- Guides the copper stem of a vacuum interrupter, stops it turning and limits a hand pull.
- Datum: top of the steel retainer that holds it. The retainer is 45.5 mm inside, its floor 7 mm down, its rolled rim 1 mm thick with a 39.5 mm mouth. The floor has twelve radial notches, 2.44 mm wide, from 15.5 to 20.5 mm off the axis.
- Below, it passes a 30.9 mm neck, then a bellows of 33 mm bore that it must not touch.
- Stem: 26 mm up to 4 mm below the datum, 22 mm above. Four keyways, 4 mm wide with floors 22 mm across, run 31 mm down from that shoulder.
- The stem rises 11 mm; stop it at 13. It may sink 3.
- Air must flow freely to and from the bellows.
- 30 N m, 400 N; 50,000 a year.

Keys, lips, lugs and vents in one piece at this volume mean moulding. Glass-filled PBT is stiff enough and runs dry on copper.

Four lips at the top, with a 22.2 mm bore, guide the thin part of the stem. Their undersides lie 9 mm above the datum, so the 26 mm shoulder meets them after exactly 13 mm. Four keys, 3.8 mm wide, guide the other end and take the twist. Their running lands are 6 mm long and parallel; above these the keys have 0.6 degrees of draft. At 30 N m each key sees about 60 MPa, if all share.

Wide gaps round the keys stay open to the top, so the bellows can breathe. They also let two interlocking cores form the undersides of the lips.

The tail reaches 18 mm down, to keep lands and lips far apart, and clears the bellows by at least 1.3 mm. The flange is hollow with twelve ribs, avoiding thick plastic. Each rib ends in a tapered lug that wedges into a notch.

The part in FreeCAD (millimetres):

```python
"""Guide."""

import math
import FreeCAD as App
import Part
from FreeCAD import Vector

EDGE = 0.5  # radius of the moulded ends
ARRIS = 0.2
CAP_T = 1
RETAINER_D, RETAINER_H, RETAINER_R, RETAINER_FOOT = 47.5, 8, 4, 2
KEYS = 4
KEYWAY_W = 4
GUIDE_D, GUIDE_H = 31, 12
DRAFT = 0.6
TAPER = math.tan(math.radians(DRAFT))
LIP_T, LIP_BORE, RELIEF_D, TAIL_D, TAIL_H = 3, 22.2, 26.2, 30.5, 18
CROSS_LOW, CROSS_HIGH = 6.5, 9.5  # width of the room round each key, which also vents the bellows
KEY_T, KEY_PLAY, KEY_LAND, KEY_LEAD = 3.5, 0.2, 6, 0.8
KEY_W, KEY_TIP = KEYWAY_W - KEY_PLAY, LIP_BORE / 2
FLANGE_PLAY, FLANGE_WEB, HOLLOW_D = 0.3, 3, 41
FLANGE_D, FLANGE_H = RETAINER_D - 2 * CAP_T - FLANGE_PLAY, RETAINER_H - CAP_T
GATE_FLAT = FLANGE_D / 2 - 0.5  # from the axis
LUGS = 12
LUG_W = 2.5
LUG_H = 0.8
LUG_TAPER = 4


def rings(part, d, z):
    """The round edges of that diameter at that height."""
    circles = [e for e in part.Edges if type(e.Curve) == Part.Circle]
    return [e for e in circles if abs(e.Curve.Radius - d / 2) < 0.01 and abs(e.Curve.Center.z - z) < 0.01]


def drafted_block(x, length, width, z, height, draft):
    """A block outward from x, whose four sides lean in by the draft angle from z on."""
    sections = []
    for level, inset in (z, 0), (z + height, abs(height) * math.tan(math.radians(draft))):
        x1, x2, y = x + inset, x + length - inset, width / 2 - inset
        corners = [Vector(x1, -y, level), Vector(x2, -y, level), Vector(x2, y, level), Vector(x1, y, level)]
        sections.append(Part.makePolygon(corners + corners[:1]))
    return Part.makeLoft(sections, True, True)


def around(shape, count):
    """Copies of the shape, evenly spaced round the axis."""
    return [shape.rotated(Vector(0, 0, 0), Vector(0, 0, 1), i * 360 / count) for i in range(count)]


def guide_rooms():
    """The guide's bore in two rooms: a cross round the keys, open to the top, and the reliefs under the four lips."""
    parting = KEY_LEAD + KEY_LAND / 2 - TAIL_H
    cross_h, relief_h = GUIDE_H - parting, TAIL_H + GUIDE_H - LIP_T
    profile = Part.makePolygon([
        Vector(-CROSS_LOW / 2, -GUIDE_D, parting),
        Vector(CROSS_LOW / 2, -GUIDE_D, parting),
        Vector(CROSS_HIGH / 2, -GUIDE_D, GUIDE_H),
        Vector(-CROSS_HIGH / 2, -GUIDE_D, GUIDE_H),
        Vector(-CROSS_LOW / 2, -GUIDE_D, parting),
    ])
    arm = Part.Face(profile).extrude(Vector(0, 2 * GUIDE_D, 0))
    cross = arm.fuse(arm.rotated(Vector(0, 0, 0), Vector(0, 0, 1), 90)).removeSplitter()

    middle = Part.makeCone(RELIEF_D / 2, RELIEF_D / 2 + cross_h * TAPER, cross_h, Vector(0, 0, parting))
    middle = middle.common(cross)

    reliefs = Part.makeCone(RELIEF_D / 2 + relief_h * TAPER, RELIEF_D / 2, relief_h, Vector(0, 0, -TAIL_H))
    bore = Part.makeCylinder(LIP_BORE / 2, TAIL_H + GUIDE_H, Vector(0, 0, -TAIL_H))
    reliefs = reliefs.fuse(bore).removeSplitter().cut(cross)
    return middle, reliefs


hollow_h = FLANGE_H - FLANGE_WEB

# a lead-in, a parallel land on which the stem runs, then draft
key_h = KEY_LEAD + KEY_LAND
key = Part.makeBox(KEY_T, KEY_W, key_h, Vector(KEY_TIP, -KEY_W / 2, -TAIL_H))
key = key.makeChamfer(KEY_LEAD, [e for e in key.Edges if abs(e.CenterOfMass.z + TAIL_H) < 0.01])
key = key.fuse(drafted_block(KEY_TIP, KEY_T, KEY_W, key_h - TAIL_H, TAIL_H + GUIDE_H - key_h, DRAFT))
key = key.removeSplitter()

# hollow, ribbed flange that fills the retainer
guide = Part.makeCylinder(FLANGE_D / 2, FLANGE_H - CAP_T, Vector(0, 0, -FLANGE_H))
guide = guide.makeFillet(RETAINER_R - CAP_T - FLANGE_PLAY, rings(guide, FLANGE_D, -CAP_T))
guide = guide.makeFillet(RETAINER_FOOT - CAP_T, rings(guide, FLANGE_D, -FLANGE_H))
# keeps the gate's vestige off the retainer
guide = guide.cut(Part.makeBox(FLANGE_D, FLANGE_D, FLANGE_H, Vector(GATE_FLAT, -FLANGE_D / 2, -FLANGE_H)))
guide = guide.fuse(Part.makeCylinder(RETAINER_D / 2 - RETAINER_R - ARRIS, CAP_T, Vector(0, 0, -CAP_T)))
guide = guide.cut(Part.makeCone(HOLLOW_D / 2, HOLLOW_D / 2 - EDGE, hollow_h, Vector(0, 0, -FLANGE_H)))

rib_l = (HOLLOW_D - RELIEF_D) / 2
# the ribs run on into the rim
rib = drafted_block(RELIEF_D / 2, rib_l + EDGE, LUG_W, -FLANGE_H, hollow_h + EDGE, -DRAFT)
guide = guide.multiFuse(around(rib, LUGS)).removeSplitter()
# lugs that wedge into the retainer's notches
lug = drafted_block(RELIEF_D / 2, rib_l, LUG_W, -FLANGE_H, -LUG_H, LUG_TAPER)
guide = guide.multiFuse(around(lug, LUGS)).removeSplitter()

top_d = GUIDE_D - 2 * GUIDE_H * TAPER
tail_end_d = TAIL_D - 2 * (TAIL_H - FLANGE_WEB) * TAPER
guide = guide.fuse(Part.makeCone(GUIDE_D / 2, top_d / 2, GUIDE_H))
guide = guide.fuse(Part.makeCone(tail_end_d / 2, TAIL_D / 2, TAIL_H - FLANGE_WEB, Vector(0, 0, -TAIL_H)))
guide = guide.removeSplitter()
ends = rings(guide, tail_end_d, -TAIL_H) + rings(guide, top_d, GUIDE_H)
guide = guide.makeFillet(EDGE, ends + rings(guide, GUIDE_D, 0))

guide = guide.cut(guide_rooms())
guide = guide.multiFuse(around(key, KEYS)).removeSplitter()

result = guide
Part.show(result)
```
